- Keeps fingers out of a pinion that climbs a rack. One closes the opening above the pinion, one the opening below; a single part should serve both.
- Datum: x from the mast's face, plus toward the room; y from the pinion's axis, plus toward the rack.
- Support: the edge of an aluminium arm, y -50 to -38, running along x.
- Rack tips at y +30; the rack fills x -10 to 0, and its screw heads reach x -14.
- Carriage plate's face at x -24. Gearbox face at x +25.
- A guide block begins at y +60.
- The pinion's teeth pass 2 below the upper opening.
- The rack stands still while everything else moves past it at 600 mm/s.
- A 50 N push must not reach the teeth.
- 200 a year.

The 2 mm between guard and teeth sets the stiffness. The guard hangs from the arm's edge, and its main field reaches 66 mm out to y +28. With 3 mm stainless sheet, 48.5 mm wide, a 50 N push at the field's edge bends it by 50 × 66³ / (3 × 193,000 × 109) = 0.23 mm. The same push on the tongue's end, 28 mm further out, adds 50 × 28 × 66² / (2 × 193,000 × 109) = 0.14 mm there, 0.37 mm in all. The tongue itself bends further, but it does not lie over the teeth. The teeth stay clear.

The main field covers x -23.5 to +25 and stops 2 mm short of the rack's tips. A tongue 7.5 mm wide runs on past the rack to y +56. It keeps 2 mm off the screw heads and 4 mm off the guide block, and closes the gap behind the rack.

Two plain M3 holes at x 2 and 12 fix it to the arm. The part is flat and its holes are not countersunk, so the same piece fits above and below.

It is laser-cut, and tumbling takes the sharp edges off.

CAD program (CadQuery, mm):

```python
"""Pinion guard. One above and one below the pinion; the tongue closes the gap beside the rack's screws.

Here y counts from the mast's middle, so the pinion's axis, the brief's datum, lies at y -62; x is as in the brief.
"""

import cadquery as cq

CLEARANCE = {3: 3.4, 4: 4.5, 5: 5.5, 6: 6.6}
HALF = 15
PLATE = 3
CORNER_GAP = 0.5
GUIDE_BLOCK = (34, 24, 57)
RACK_T = 10
RACK_TIP_Y = -32
LIFT_FACE_X = 25
ARM_Y = (-112, -100)
PINION_GUARD_GAP, PINION_GUARD_SCREWS_X = 2, (2, 12)
CARRIAGE_X = -GUIDE_BLOCK[1]


def middle(span):
    return (span[0] + span[1]) / 2


left = CARRIAGE_X + CORNER_GAP
tongue_x = -RACK_T - 4 - PINION_GUARD_GAP
tongue_y = HALF - GUIDE_BLOCK[0] / 2 - 2 * PINION_GUARD_GAP
plate_y = RACK_TIP_Y - PINION_GUARD_GAP

outline = [
    (left, ARM_Y[0]),
    (LIFT_FACE_X, ARM_Y[0]),
    (LIFT_FACE_X, plate_y),
    (tongue_x, plate_y),
    (tongue_x, tongue_y),
    (left, tongue_y),
]

guard = (
    cq.Workplane("XY")
    .polyline(outline)
    .close()
    .extrude(PLATE)
    .edges("|Z")
    .fillet(2)
    .faces(">Z")
    .workplane(origin=(0, 0, PLATE))
    .pushPoints([(x, middle(ARM_Y)) for x in PINION_GUARD_SCREWS_X])
    .hole(CLEARANCE[3])
)

result = guard
```
